- The turning link of a welding robot, between base and lower arm. Datum: foot plane and vertical axis 1; left and right are as seen from the front.
- Below: hollow reducer, 200 mm register, twelve M10 on 222 mm, face 175 up. A 60 mm cable tube rises through it into a 60 x 80 x 8 seal, 286 up.
- Behind: upright motor, 144 back, 110 mm spigot, four M8 on 145 mm, face 320 up.
- Shoulder axis: 150 ahead, 445 up. Reducer on its left, 176 mm register, twelve M10 on 198 mm, face 87 out. On its right a motor with the same flange, 18 lower, face 15 out.
- Stop pin, 36 mm thick, pivots on a pressed-in 14 x 80 dowel, 172 ahead and 285 up, and swings 17° each way.
- Arm buffers land flat at −97° and +157°.
- Cable harness: leaves to the left through a 48 mm bore, 44 ahead and 326 up. Beside it a cover plate, four M6, on a face 55 left of axis 1 that looks right.
- Hose clamp on the left: two M6, 54 apart, round a point 44 back and 270 up, face 146 out.
- On the shoulder motor's face also a conduit arm, two M8 (62 ahead, 474 up; 84 ahead, 508 up), and two M5 earth screws (72 ahead, 404 and 428 up).
- Calibration tool in front: two M8, 60 apart, 268 up, face 228 ahead.
- Both gear sets run in oil.
- Shoulder torque: 1,800 N·m, 3,060 in emergency stops.
- 400 a year.

Two oil-filled gear spaces, two motors and a stop have to hang together stiffly, and the part only turns about a vertical axis, so its weight is never lifted. That points to ductile iron. A welded frame would need many oil-tight seams round curved shapes; sand casting with three cores gives the cavities directly, and suits 400 a year.

A round turret with 14 mm walls covers the first gear set. A neck rises from it into the shoulder drum. The neck also holds a sump for the second gear set and the pocket whose sides stop the pin at 17°.

Beside the drum a 30 mm web carries the stop boss. Its two end faces are angled so that each buffer meets them flat.

The reducers' registers open with a 4 mm lead-in at 20°, so their O-rings aren't cut on entry. Seats, registers and threads are machined from five sides; the rest stays as cast and is painted.

The model, in CadQuery:

```python
"""Frame."""

import math

import cadquery as cq

RIGHT, LEFT, BACK, FRONT, UP, DOWN = (1, 0, 0), (-1, 0, 0), (0, 1, 0), (0, -1, 0), (0, 0, 1), (0, 0, -1)


def facing(way, point):
    """The place at a point whose z looks that way."""
    return cq.Location(cq.Plane(point, BACK if way[0] else RIGHT, way))


def polar(radius, angle, centre=(0, 0)):
    return centre[0] + radius * math.cos(math.radians(angle)), centre[1] + radius * math.sin(math.radians(angle))


def swung(u, v, angle, centre=(0, 0)):
    """Where a point of a link lies when the link has turned about its centre."""
    return polar(v, angle + 90, polar(u, angle, centre))


def circle(diameter, count, start=0, centre=(0, 0)):
    return [polar(diameter / 2, start + 360 * k / count, centre) for k in range(count)]


def grid(us, vs):
    return [(u, v) for u in us for v in vs]


def rect(u0, u1, v0, v1, radius=0):
    return [(u0, v0, radius), (u1, v0, radius), (u1, v1, radius), (u0, v1, radius)]


def spot(way, level, u, v):
    """A point at a level on the axis of that way; u and v are the other two of x, y, z."""
    return cq.Vector(level, u, v) if way[0] else cq.Vector(u, level, v) if way[1] else cq.Vector(u, v, level)


class Screws:
    """A set of screws: the tapped face lies at level on the link, and the heads bear a grip further along way."""

    def __init__(self, d, length, grip, link, way, level, points):
        self.d, self.length, self.grip = d, length, grip
        self.link, self.way, self.level, self.points = link, way, level, points

    def places(self):
        return [self.link * facing(self.way, spot(self.way, self.level, *p)) for p in self.points]


PITCH = {5: 0.8, 6: 1, 8: 1.25, 10: 1.5, 14: 1.5}  # M14 is the oil plugs' fine thread
TAP_DRILL = {5: 4.2, 6: 5, 8: 6.8, 10: 8.5, 14: 12.5}
STOCK = 3
DRAFT = 1.5
BLEND = 8
LEAD_IN = 0.5
SEAL_LEAD_IN, SEAL_LEAD_ANGLE = 4, 20  # of a bore that an O-ring enters
SHOULDER_AHEAD = 150
SHOULDER_HEIGHT = 445
FOOT = cq.Location()
SHOULDER = cq.Location(cq.Vector(0, -SHOULDER_AHEAD, SHOULDER_HEIGHT))
MOTOR_FLANGE, MOTOR_SPIGOT, MOTOR_BOLT_CIRCLE = 14, 110, 145
FRAME_SEAT = 175
CASE_1 = 200
CASE_1_SCREWS = Screws(10, 40, 20, FOOT, DOWN, FRAME_SEAT, circle(222, 12, 15))
GEAR_MODULE, CENTRE_GEAR_TEETH, PINION_1_TEETH, PINION_1_START = 2, 96, 48, 255
MOTOR_1_BEHIND, MOTOR_1_SEAT = GEAR_MODULE * (CENTRE_GEAR_TEETH + PINION_1_TEETH) / 2, 320
TUBE_D = 60
FRAME_CEILING = 286
FRAME_TOP = 305
SEAL_60 = (60, 80, 8)
DRUM_LEFT, DRUM_RIGHT, DRUM_RELIEF, MOTOR_2_DROP, WEB_FACE = -87, 15, 244, 18, -55
DRUM_CENTRE = (-SHOULDER_AHEAD, SHOULDER_HEIGHT)
TURRET = [(0, FRAME_SEAT - STOCK), (132, FRAME_SEAT - STOCK), (142, 188, 12), (142, 276, 30), (100, 300, 50), (48, 302), (42, FRAME_TOP), (0, FRAME_TOP)]
DRUM = [(0, DRUM_LEFT - STOCK), (122, DRUM_LEFT - STOCK), (125, 0), (124.5, 8, 6), (102, DRUM_RIGHT + STOCK), (0, DRUM_RIGHT + STOCK)]
NECK_ROWS = [(232, -52, 52, -208, -70, 28), (250, -59, 59, -225, -68, 35), (275, -63, 63, -241, -66, 40), (320, -60, 44, -251, -72, 34), (365, -54, 12, -259, -76, 16), (410, -48, 8, -264, -80, 12)]  # level, x0, x1, y0, y1, radius
NECK_DRAFT = [(-100, 220), (100, 220), (100, 234.5), (0, 232.5), (-100, 234.5)]
WEB = [(-150, 270), (72, 270), (62, 428, 40), (-34, 512, 40), (-150, 512)]
RANGE_2 = (-95, 155)
OVERRUN = 2
BUFFER_HALF = 22
LUG_2_HALF = 13
STOP_FACES_2 = [[swung(side * (LUG_2_HALF + 2 * BUFFER_HALF), along, end - side * OVERRUN, DRUM_CENTRE) for along in (112, 182)] for side, end in zip((1, -1), RANGE_2)]
STOP_BOSS, STOP_BOSS_FACE = [(*corner, 7) for corner in (*STOP_FACES_2[1], (-16, 256), *STOP_FACES_2[0][::-1], (-84, 338))], -128
SUMP = [(316, rect(-46, 2, -222, -92, 12)), (372, rect(-42, -16, -222, -92, 10))]  # of gearbox 2, in the neck
MOTOR_1_BLOCK = [(76, 241, 6), (211, 241, 22), (211, MOTOR_1_SEAT + STOCK + 2, 4), (76, MOTOR_1_SEAT + STOCK + 2, 4)]
ZERO_MARK = rect(-172, -128, 555, 582, 6)
HARNESS_WAY, HARNESS_BORE, SPARE_WAY, SPARE_BORE, SPARE_DEPTH = (-44, 326), 48, (10, 384), 62, 9
WEB_PLATE_SCREWS = Screws(6, 12, 2, FOOT, RIGHT, WEB_FACE, [(44, 338), (16, 438), (-8, 462), (-8, 336)])
FRAME_CLAMP, FRAME_CLAMP_FACE = (44, 270), -146
FRAME_CLAMP_SCREWS = Screws(6, 55, 44, FOOT, LEFT, FRAME_CLAMP_FACE, circle(54, 2, 90, FRAME_CLAMP))
FRAME_PLUGS = [Screws(14, 12, 0, FOOT, way, level, [point]) for way, level, point in ((RIGHT, 141, (0, 256)), (LEFT, -141, (0, 226)), (RIGHT, DRUM_RIGHT, (-150, 532)), (LEFT, -57, (-212, 324)))]
FILL_PLUGS = [Screws(14, 12, 0, FOOT, RIGHT, level, [point]) for level, point in ((66, (158, 284)), (DRUM_RIGHT, (-234, 470)))]  # gearboxes 1 and 2 are filled to the lips of these holes, over their spur gears
NECK_SLOT, NECK_SLOT_FLOOR = rect(-10, 10, 274, 318, 5.5), -226
NECK_HOLES = Screws(8, 10, 0, FOOT, FRONT, -228, grid((-30, 30), (268,)))  # for the calibration tool
PIN_AHEAD, PIVOT_HEIGHT, PIN_RADIUS, PIN_SWING = 172, 285, 18, 17
PIVOT_D = 14
PIVOT_FLOOR = -140
PIN_POCKET = [(PIVOT_HEIGHT - drop, max(drop, 17) * math.tan(math.radians(PIN_SWING)) + PIN_RADIUS / math.cos(math.radians(PIN_SWING))) for drop in (-21, 17, 60)]  # level, half length
MOTOR_1_SCREWS = Screws(8, 30, MOTOR_FLANGE, FOOT, UP, MOTOR_1_SEAT, circle(MOTOR_BOLT_CIRCLE, 4, 45, (0, MOTOR_1_BEHIND)))
MOTOR_2_SCREWS = Screws(8, 30, MOTOR_FLANGE, SHOULDER, RIGHT, DRUM_RIGHT, circle(MOTOR_BOLT_CIRCLE, 4, 45, (0, -MOTOR_2_DROP)))
CASE_2 = 176
CASE_2_SCREWS = Screws(10, 65, 47, SHOULDER, LEFT, DRUM_LEFT, circle(198, 12, 15))
FRAME_EARTH = Screws(5, 8, 2, FOOT, RIGHT, DRUM_RIGHT, grid((-72,), (404, 428)))
MARK_D, MARK_DEPTH = 4, 1.5
MARKS = [Screws(MARK_D, MARK_DEPTH, 0, FOOT, way, level, [point]) for way, level, point in ((RIGHT, 142, (0, 194)), (UP, 580, (-72, -SHOULDER_AHEAD)))]
CONDUIT_ARM_SCREWS = Screws(8, 20, 8, FOOT, RIGHT, DRUM_RIGHT, [(-62, 474), (-84, 508)])


def sketch(corners, way=UP, level=0.0):
    """A face inside corners that are rounded by their radii."""
    turns = []
    for before, corner, after in zip(corners[-1:] + corners[:-1], corners, corners[1:] + corners[:1]):
        here, radius = spot(way, level, *corner[:2]), sum(corner[2:])
        if not radius:
            turns.append([here])
            continue
        a = (spot(way, level, *before[:2]) - here).normalized()
        b = (spot(way, level, *after[:2]) - here).normalized()
        half = math.acos(max(-1, a.dot(b))) / 2
        run = radius / math.tan(half)
        turns.append([here + a * run, here + (a + b).normalized() * (radius / math.sin(half) - radius), here + b * run])
    edges = []
    for turn, following in zip(turns, turns[1:] + turns[:1]):
        if len(turn) > 1:
            edges.append(cq.Edge.makeThreePointArc(*turn))
        edges.append(cq.Edge.makeLine(turn[-1], following[0]))
    return cq.Face.makeFromWires(cq.Wire.assembleEdges(edges))


def inset(corners, by):
    """The same outline, moved inward."""
    points = [cq.Vector(*c[:2]) for c in corners]
    sense = math.copysign(1, sum(a.cross(b).z for a, b in zip(points, points[1:] + points[:1])))
    moved = []
    for before, here, after, corner in zip(points[-1:] + points[:-1], points, points[1:] + points[:1], corners):
        a, b = (here - before).normalized(), (after - here).normalized()
        point = here + cq.Vector(-(a + b).y, (a + b).x) * (sense * by / (1 + a.dot(b)))
        radius = sum(corner[2:])
        moved.append((point.x, point.y, radius and max(radius - by * math.copysign(1, a.cross(b).z * sense), 1)))
    return moved


def shifted(corners, du, dv):
    return [(c[0] + du, c[1] + dv, *c[2:]) for c in corners]


def loft(sections, ruled=False):
    return cq.Workplane(obj=cq.Solid.makeLoft([s.outerWire() for s in sections], ruled))


def pad(corners, way, start, end, draft=0.0, edge=0.0):
    """Extrudes an outline between two levels; draft narrows it toward the end, whose edge may be rounded."""
    along = spot(way, end - start, 0, 0)
    if draft:
        narrowed = inset(corners, abs(end - start) * math.tan(math.radians(draft)))
        body = loft([sketch(corners, way, start), sketch(narrowed, way, end)], ruled=True)
    else:
        body = cq.Workplane(obj=cq.Solid.extrudeLinear(sketch(corners, way, start), along))
    if edge:
        body = body.faces(cq.selectors.DirectionMinMaxSelector(along)).edges().fillet(edge)
    return body


def placed(solid, places):
    """Copies of a solid at one place or at each of a list."""
    return cq.Workplane().newObject([solid.moved(p) for p in (places if isinstance(places, list) else [places])])


def swell(corners, places=FOOT):
    """Revolves a cast outline (radius, level, corner radius) about the z of each place."""
    return placed(cq.Solid.revolve(sketch(corners, BACK), 360.0, cq.Vector(0, 0, 0), cq.Vector(0, 0, 1)), places)


def rod(places, d, start, end):
    """A cylinder between two levels at each place."""
    return placed(cq.Solid.makeCylinder(d / 2, abs(end - start), cq.Vector(0, 0, min(start, end))), places)


def seat(place, d, mouth, floor):
    """A bore with a lead-in chamfer at its mouth."""
    inward = math.copysign(LEAD_IN, floor - mouth)
    return swell([(0, mouth), (d / 2 + LEAD_IN, mouth), (d / 2, mouth + inward), (d / 2, floor), (0, floor)], place)


def sealed_seat(place, d, mouth, floor):
    """A bore whose long, flat lead-in starts wider than the O-ring that it squeezes."""
    flare = SEAL_LEAD_IN * math.tan(math.radians(SEAL_LEAD_ANGLE))
    return swell([(0, mouth), (d / 2 + flare, mouth), (d / 2, mouth + math.copysign(SEAL_LEAD_IN, floor - mouth)), (d / 2, floor), (0, floor)], place)


def axes(way, points):
    """Places on lines that run that way through the points, with their levels measured on the link."""
    return [facing(way, spot(way, 0, *p)) for p in points]


def thread_depth(screws):
    return math.ceil(screws.length - screws.grip + 1.5 * PITCH[screws.d])


def tapped(*sets):
    """The tapped holes for sets of screws; they are drilled two pitches deeper."""
    holes = []
    for screws in sets:
        major, minor, depth = screws.d / 2, TAP_DRILL[screws.d] / 2, thread_depth(screws)
        floor = depth + 2 * PITCH[screws.d]
        holes += swell([(0, 0.5), (major, 0.5), (major, -depth), (minor, -depth), (minor, -floor), (0, -floor)], screws.places()).vals()
    return cq.Workplane().newObject(holes)


def eased(rows, count=14):
    """Rows at even steps, on curves that pass through the given ones and never overshoot them."""
    steps = [math.hypot(b[0] - a[0], max(abs(v - u) for u, v in zip(a[1:], b[1:]))) for a, b in zip(rows, rows[1:])]
    rates = [[(v - u) / h for u, v in zip(a, b)] for a, b, h in zip(rows, rows[1:], steps)]
    slopes = [rates[0], *([2 * p * q / (p + q) if p * q > 0 else 0 for p, q in zip(a, b)] for a, b in zip(rates, rates[1:])), rates[-1]]
    out = []
    for i in range(count):
        s, k = i * sum(steps) / (count - 1), 0
        while k < len(steps) - 1 and s > steps[k]:
            s, k = s - steps[k], k + 1
        t, h = s / steps[k], steps[k]
        out.append([(1 + 2 * t) * (1 - t) ** 2 * a + t * (1 - t) ** 2 * h * p + t * t * (3 - 2 * t) * b + t * t * (t - 1) * h * q for a, b, p, q in zip(rows[k], rows[k + 1], slopes[k], slopes[k + 1])])
    return out


def blind_holes(places, d, depth):
    """Holes that end in the drill's point."""
    return swell([(0, 2), (d / 2, 2), (d / 2, -depth), (0, -depth - 0.3 * d)], places)


AXIS_2_ON_FRAME, MOTOR_2_ON_FRAME = axes(RIGHT, [DRUM_CENTRE, (-SHOULDER_AHEAD, SHOULDER_HEIGHT - MOTOR_2_DROP)])
MOTOR_1_ON_FRAME = cq.Location(cq.Vector(0, MOTOR_1_BEHIND, 0))


def neck_section(left, right, front, back, radius):
    lean = math.tan(math.radians(2 * DRAFT))
    sides = [[(x, front + abs(x) * lean, min(radius, abs(x) - 2)), (x, back - abs(x) * lean, min(radius, abs(x) - 2))] for x in (right, left)]
    return [(0, front), *sides[0], (0, back), *sides[1][::-1]]


def frame_skin():
    neck = loft([sketch(neck_section(*row), UP, level) for level, *row in eased(NECK_ROWS, 9)])
    neck = neck.cut(pad(NECK_DRAFT, BACK, -300, 0))
    turret = swell(TURRET, cq.Location(cq.Vector(0, 0, 0), cq.Vector(0, 0, 1), 90))
    skins = neck.shells().vals() + turret.shells().vals()

    def on_both(edge):
        """Whether an edge runs where the neck meets the turret."""
        middle = cq.Vertex.makeVertex(*edge.positionAt(0.5).toTuple())
        return all(middle.distance(skin) < 0.01 for skin in skins)

    skin = (
        neck.union(turret)
        .edges().filter(on_both).fillet(BLEND)
        .union(swell(DRUM, AXIS_2_ON_FRAME))
        .union(pad(WEB, RIGHT, WEB_FACE, DRUM_LEFT + 2, DRAFT))
        .union(pad(STOP_BOSS, RIGHT, WEB_FACE - 2, STOP_BOSS_FACE, DRAFT, 4))
        .union(pad(shifted(rect(-30, 20, -40, 40, 8), *FRAME_CLAMP), RIGHT, WEB_FACE - 2, FRAME_CLAMP_FACE - STOCK, DRAFT))
    )
    for side in (-1, 1):
        skin = skin.union(pad(MOTOR_1_BLOCK, RIGHT, 0, side * 67, DRAFT, 2))
    return (
        skin.union(pad(ZERO_MARK, RIGHT, 0, DRUM_LEFT + 4, DRAFT, 3))
        .union(pad(ZERO_MARK, RIGHT, 0, 7, 10, 3))
    )


def frame_room():
    return (
        swell([(0, 140), (CASE_1 / 2 - STOCK, 140), (CASE_1 / 2 - STOCK, 209), (128, 216, 8), (128, 266, 18), (97, FRAME_CEILING, 15), (28, FRAME_CEILING), (28, 330), (0, 330)])
        .union(rod(MOTOR_1_ON_FRAME, MOTOR_SPIGOT - 2 * STOCK, PINION_1_START - 4, MOTOR_1_SEAT + 30))
        .union(swell([(0, -120), (CASE_2 / 2 - STOCK, -120), (CASE_2 / 2 - STOCK, -56), (110, -52, 6), (110, -14, 10), (0, -12)], AXIS_2_ON_FRAME))
        .union(rod(MOTOR_2_ON_FRAME, MOTOR_SPIGOT - 2 * STOCK, -20, DRUM_RIGHT + 30))
        .union(loft([sketch(corners, UP, level) for level, corners in SUMP], ruled=True))
    )


def pin_pocket():
    return loft([sketch(shifted(rect(-half, half, -PIN_RADIUS - 1, PIN_RADIUS + 1, PIN_RADIUS), 0, -PIN_AHEAD), UP, level) for level, half in PIN_POCKET], ruled=True)


frame = frame_skin().cut(frame_room()).cut(pin_pocket())

# turret and motor 1
frame = (
    frame.cut(rod(FOOT, 290, FRAME_SEAT, FRAME_SEAT - 10))
    .cut(sealed_seat(FOOT, CASE_1, FRAME_SEAT, 214))
    .cut(seat(FOOT, SEAL_60[1], FRAME_CEILING, FRAME_CEILING + SEAL_60[2]))
    .cut(rod(FOOT, TUBE_D + 4, FRAME_CEILING, FRAME_TOP + 2))
    .cut(pad(rect(-70, 70, 73, 215), UP, MOTOR_1_SEAT, MOTOR_1_SEAT + 10))
    .cut(seat(MOTOR_1_ON_FRAME, MOTOR_SPIGOT, MOTOR_1_SEAT, MOTOR_1_SEAT - 6))
)

# drum and motor 2
frame = (
    frame.cut(rod(AXIS_2_ON_FRAME, 228, DRUM_LEFT, STOP_BOSS_FACE - 5))
    .cut(sealed_seat(AXIS_2_ON_FRAME, CASE_2, DRUM_LEFT, -54))
    .cut(rod(AXIS_2_ON_FRAME, DRUM_RELIEF, DRUM_RIGHT, DRUM_RIGHT + 40))
    .cut(seat(MOTOR_2_ON_FRAME, MOTOR_SPIGOT, DRUM_RIGHT, DRUM_RIGHT - 6))
)

# web and neck
frame = (
    frame.cut(rod(axes(RIGHT, [HARNESS_WAY]), HARNESS_BORE, STOP_BOSS_FACE, WEB_FACE))
    .cut(rod(axes(RIGHT, [SPARE_WAY]), SPARE_BORE, WEB_FACE - SPARE_DEPTH, WEB_FACE))
    .cut(rod(axes(BACK, [(0, PIVOT_HEIGHT)]), PIVOT_D, NECK_SLOT_FLOOR - 1, PIVOT_FLOOR))
    .cut(rod(axes(RIGHT, [FRAME_CLAMP]), 104, FRAME_CLAMP_FACE, FRAME_CLAMP_FACE - 10))
    .cut(pad(NECK_SLOT, BACK, NECK_SLOT_FLOOR, NECK_SLOT_FLOOR - 30))
    .cut(rod(NECK_HOLES.places(), 12, 0, 14))
)

# spot-faced, tapped ports that are drilled on into the oil
plugs = [*FRAME_PLUGS, *FILL_PLUGS]
ports = [place for plug in plugs for place in plug.places()]
frame = (
    frame.cut(rod(ports, plugs[0].d + 8, 0, 10))
    .cut(rod(ports, TAP_DRILL[plugs[0].d], 0, -30))
    .cut(tapped(*plugs))
)

# screw holes and marks
frame = (
    frame.cut(tapped(CASE_1_SCREWS, CASE_2_SCREWS, MOTOR_1_SCREWS, MOTOR_2_SCREWS, NECK_HOLES, CONDUIT_ARM_SCREWS, FRAME_CLAMP_SCREWS, WEB_PLATE_SCREWS, FRAME_EARTH))
    .cut(blind_holes([place for mark in MARKS for place in mark.places()], MARK_D, MARK_DEPTH))
)

result = frame
```
